A picking robot carries a side table for a laptop, a control box, a gamepad and two stop stations, about 3 kg in all. Take x outward from the inner edge of the frame's top rail and y from the frame's front. The table lies on that rail (x 0 to 20, y 20 to 780) and on two 20 mm bars that run out to x 278 at y 10 and 790, where M5 screws go down at x 68 and 212. The stop stations are screwed from below with M5 at (80, 684), (116, 640), (132, 765) and (172, 725). A lifting plate comes down on the rail between y 405 and 495, out to x 20, and mustn't touch. It works outdoors in dew, and nobody leans on it. Two a year.

Twelve-millimetre plywood, routed and sealed, is cheap at two a year, and the customer can screw into it wherever he likes. It is stiff enough: 30 N in the middle of the 780 mm between the bars bends a board of this width by about 1 mm, even without the rail's help.

The board is 278 mm wide, to the ends of the bars, and 808 long, so it overhangs the frame by 4 mm at each end. A notch 23 mm deep, from y 402 to 498, keeps 3 mm away from the lifting plate on all three sides. Its inner corners have a 6 mm radius for the router's cutter.

All eight holes are 5.5 mm, clear for M5: four over the bars and four under the stops. Everything is cut from one face in a single setting.

The part in CadQuery (millimetres):

```python
"""Table. Notched over the top rail, where the arm plate (the lifting plate) comes down.

Here x = 0 is the frame's middle and the table lies on its negative side: the rail's inner edge is at x = -200, and a place d outward from it is at x = -200 - d.
y runs from the frame's front, and z = 0 is the table's underside.
"""

import cadquery as cq

CLEAR = {2: 2.4, 2.5: 2.9, 3: 3.4, 4: 4.5, 5: 5.5, 6: 6.6, 8: 9, 10: 10.5}
BAR = 20
FRAME_W = 440
FRAME_L = 800
TABLE_X, TABLE_T, TABLE_SCREWS = (-478, -200), 12, (-412, -268)
DECK_W = 190
PLATE_TONGUE = 5  # from here back, clear of the laptop's screen, the arm plate runs on to the table side's rail
STOP_AT, BASE_STOP_AT = cq.Location((-298, 662, 0), (0, 0, 6)), cq.Location((-352, 745, 0))
STOP_SCREWS = [(-20, -20), (20, 20)]  # from under the table
ARM_Y = FRAME_L / 2


def table_seats():
    return [(x, y) for x in TABLE_SCREWS for y in (BAR / 2, FRAME_L - BAR / 2)]


def stop_seats():
    return [(at * cq.Location((x, y, 0))).toTuple()[0][:2] for at in (STOP_AT, BASE_STOP_AT) for x, y in STOP_SCREWS]


(x0, x1), notch, near, far = TABLE_X, -FRAME_W / 2 - 3, ARM_Y + PLATE_TONGUE - 3, ARM_Y + DECK_W / 2 + 3
edge = [(x0, -4), (x1, -4), (x1, near), (notch, near), (notch, far), (x1, far), (x1, FRAME_L + 4), (x0, FRAME_L + 4)]

result = (
    cq.Workplane("XY")
    .polyline(edge)
    .close()
    .extrude(TABLE_T)
    .edges("|Z")
    .filter(lambda e: abs(e.Center().x - notch) < 0.01)  # the notch's inner corners
    .fillet(6)
    .faces(">Z")
    .workplane(origin=(0, 0, TABLE_T))
    .pushPoints(table_seats() + stop_seats())
    .hole(CLEAR[5])
)
```
